A bought collision sensor has to stand in front of the insulating adapter on a welding robot's wrist. Design the piece between them.

Datum is the adapter's front face. The adapter has a centring recess, 76 mm in bore and 2 deep, and is 100 mm across. Behind it are six M4 threads on an 86 mm circle, the first 10° from the key direction; the screws go in from the front.

The sensor's seat lies at 50 mm. It has a 59.96 mm spigot, 4 mm long, and a 6 mm wide tongue, 2.5 mm long, centred 31.5 mm off the axis. Its union nut is M72 × 1.5, 86 mm outside, and reaches back to 39 mm. Inside, leave way for the torch cable's 22 mm nut and for an M8 plug 21.5 mm off the axis.

The wrist can apply up to 73 N m. Spatter and dust are normal. 1,000 a year.

Everything but the screws and the key is round, so I turn it, in 6061-T6 to keep weight off the wrist.

The rear spigot is 75.9 mm and centres in the adapter. It is 1.7 mm long: at 2 mm it would have no gap to the floor of the 2 mm recess, and its end might seat before the foot does. The 0.3 mm left there lets only the foot seat. The foot is 98 mm across and narrows to 84 mm toward the union nut. Six scallops, 9 mm wide, cut into that cone give the M4 heads flat seats 14 mm above the adapter, with room for a key from the front.

The 60 mm bore takes the sensor's spigot and leaves space for the plug. It opens to 70 mm at the foot. A 6 mm slot, 3 mm deep, takes the tongue, so the torch returns to the same angle.

Behind the M72 thread is a 69 mm run-out groove. The nut ends 1 mm short of the cone, so it can draw the sensor home. The groove is the weakest ring, yet 73 N m gives only 73,000 / 13,800 mm³ = 5.3 MPa there. Paint protects the outside.

The model, in CadQuery:

```python
"""Sensor mount. Z runs toward the sensor, with the adapter's front face, the brief's datum, at Z = 12; the key direction is +X."""

import cadquery as cq

CLEAR = 4.5  # M4
MOUNT_PCD = 86
MOUNT_SCREWS = (10, 360, 6)  # start angle, sweep, count
MOUNT_SPIGOT = 76
MOUNT_OUTSIDE = [(MOUNT_SPIGOT - 1, 10.3), (MOUNT_SPIGOT - 0.1, 10.8), (MOUNT_SPIGOT - 0.1, 12), (98, 12), (98, 24), (84, 50), (69, 50), (69, 53), (72, 53), (72, 61), (70, 62)]  # the spigot ends 0.3 off the recess's floor, so that only the foot seats
MOUNT_INSIDE = [(70, 10.3), (70, 17), (60, 24), (60, 62)]
MOUNT_SEAT = 26
MOUNT_KEY = 6  # the sensor's tongue stands in this slot

# profile of (diameter, level)
body = (
    cq.Workplane("XZ")
    .polyline([(d / 2, z) for d, z in MOUNT_OUTSIDE + MOUNT_INSIDE[::-1]])
    .close()
    .revolve(360, (0, 0), (0, 1))
)

scallops = (
    cq.Workplane("XY", origin=(0, 0, MOUNT_SEAT))
    .polarArray((38.5 + 56) / 2, *MOUNT_SCREWS)
    .rect(56 - 38.5, 9)
    .extrude(50 - MOUNT_SEAT)
    .edges("|Z")
    .fillet(4.2)
)

key_slot = (
    cq.Workplane("XY", origin=(33, 0, 59))
    .rect(14, MOUNT_KEY)
    .extrude(62 - 59)
    .edges("|Z")
    .fillet(2.6)
)

screws = (
    cq.Workplane("XY", origin=(0, 0, MOUNT_SEAT))
    .polarArray(MOUNT_PCD / 2, *MOUNT_SCREWS)
    .circle(CLEAR / 2)
    .extrude(-14)
)

result = body.cut(scallops).cut(key_slot).cut(screws)
```
